The magnets of a motor rotor end 6.2 mm in front of a flat aluminium floor. Just behind the floor a magnetic encoder reads a small ring, and the rotor's stray field would disturb it. We need something on the floor that keeps this field away.

The floor lies in a round recess of 47 diameter and has a 24 opening, through which a 22 mm sleeve turns. It has three M2 threads on a 41 circle, 120° apart. The encoder's rotating flange, 35 across, begins 0.8 above the floor. Pan heads of 4 mm suit the threads.

Dry indoor air, about 95 °C at most, no load. 1,500 a year.

A stray field is best led aside in soft iron, so this is a flat disc of DC01 sheet. It covers the whole floor: 46.6 mm outside, which drops into the recess with 0.2 mm all round, and 24 mm inside, level with the floor's opening.

The room above decides the thickness. Of the 0.8 mm below the turning flange, 0.5 mm goes to the steel and 0.3 mm stays as air. How well 0.5 mm shields has to be measured on the encoder.

Three 2.2 mm holes take the M2 screws. Their heads reach in to 18.5 mm from the axis, 1 mm outside the flange, so they may stand up beside it.

At this number a laser cuts the disc without a stamping tool. Tumbling takes off the burr, which could otherwise hold the disc off the floor, and 8 µm of zinc stops rust.

CAD program (build123d, mm):

```python
"""Shield. Soft steel that keeps the rotor's field off the encoder."""

from math import cos, radians, sin
from build123d import *

CLEAR = {2: 2.2, 2.5: 2.7, 3: 3.4}
PLATE_LIP_D = 24
SHIELD_D = 46.6
SHIELD_THICK = 0.5
SHIELD_PCD = 41
SHIELD_ANGLES = [90, 210, 330]


def polar(pcd, angle):
    return pcd / 2 * cos(radians(angle)), pcd / 2 * sin(radians(angle))


def circle_of(pcd, angles, z=0, down=False):
    """Places on a bolt circle; down turns them to face -z."""
    return [Location((*polar(pcd, a), z), (180 * down, 0, 0)) for a in angles]


with BuildPart() as shield:
    with BuildSketch():
        Circle(SHIELD_D / 2)
        Circle(PLATE_LIP_D / 2, mode=Mode.SUBTRACT)
        with Locations(circle_of(SHIELD_PCD, SHIELD_ANGLES)):
            Circle(CLEAR[2] / 2, mode=Mode.SUBTRACT)
    extrude(amount=SHIELD_THICK)

result = shield.part
```
